500,000 of these are needed a year: the short pivot on which one side of a drone's 7 g camera head tilts through 230°, and through which the camera's lead leaves the head. Along the tilt axis from the head's middle, the plastic head offers a 3.95 mm hole between 6.6 and 8.8 mm, and a 4 x 7 x 2 mm ball bearing, whose inner ring is 4.8 mm across, sits from 9.1 to 11.1 mm. The lead is 1.1 mm thick, but its plug needs a free way of 3 mm, and the lead bends sharply just outside the bearing; knocks reach 50 g.

Bearing and plug leave very little material: 3.99 mm outside and 3 mm inside make a wall of 0.5 mm. A plastic tube with that wall would creep and lose its press fit, so I turn and drill the shaft from stainless 303, which cuts freely and resists rust.

It is 4.3 mm long and stays 0.1 mm short of the bearing's outer face, out of the lead's bend. The head's hole is 0.04 mm smaller, so the shaft holds by its press fit.

A collar 4.8 mm across and 0.3 mm thick stops it at the head's face. It also spaces the bearing off the head, and it touches only the inner ring.

Both ends have a lead-in of 0.1 x 0.3 mm, one for the head and one for the bearing. The outer end of the bore is countersunk to 3.4 mm, because the lead rubs there at every tilt, and the piece is tumbled to take off the remaining edges.

CAD program (CadQuery, mm):

```python
"""Pivot shaft. Hollow for the camera's lead, and tumbled so that no edge chafes it.

Drawn outward along z from its inner end, which lies 6.7 mm from the head's middle on the tilt axis.
"""

import cadquery as cq

HEAD_PAD_X, HEAD_SOCKET_X = 8.8, 6.6
PIVOT_BEARING = (4, 7, 2)
SLIP = 0.01
PIVOT_BORE, PIVOT_MOUTH, PIVOT_COLLAR = 3, 3.4, (4.8, 0.3)  # the camera lead's plug passes this bore lengthwise
PIVOT_X = HEAD_PAD_X + PIVOT_COLLAR[1]
SHAFT_X, LEAD_IN = HEAD_SOCKET_X + 0.1, (0.1, 0.3)  # where the shaft starts, from the head's middle; radial and axial lead-in
PIVOT_SHAFT = (PIVOT_BEARING[0] - SLIP, PIVOT_X + PIVOT_BEARING[2] - 0.1 - SHAFT_X, PIVOT_COLLAR[0], HEAD_PAD_X - SHAFT_X, PIVOT_COLLAR[1])


def stub(d, length, collar_d, collar, collar_t):
    """A short shaft that is pressed into the head up to its collar."""
    seat, tip = d / 2, d / 2 - LEAD_IN[0]
    shaft = (
        cq.Workplane("XZ")
        .polyline([(0, 0), (tip, 0), (seat, LEAD_IN[1]), (seat, length - LEAD_IN[1]), (tip, length), (0, length)])
        .close()
        .revolve(360, (0, 0), (0, 1))
    )
    return shaft.union(cq.Workplane("XY", origin=(0, 0, collar)).circle(collar_d / 2).extrude(collar_t))


result = (
    stub(*PIVOT_SHAFT)
    .faces(">Z")
    .workplane(origin=(0, 0, PIVOT_SHAFT[1]))
    .cskHole(PIVOT_BORE, PIVOT_MOUTH, 90)
)
```
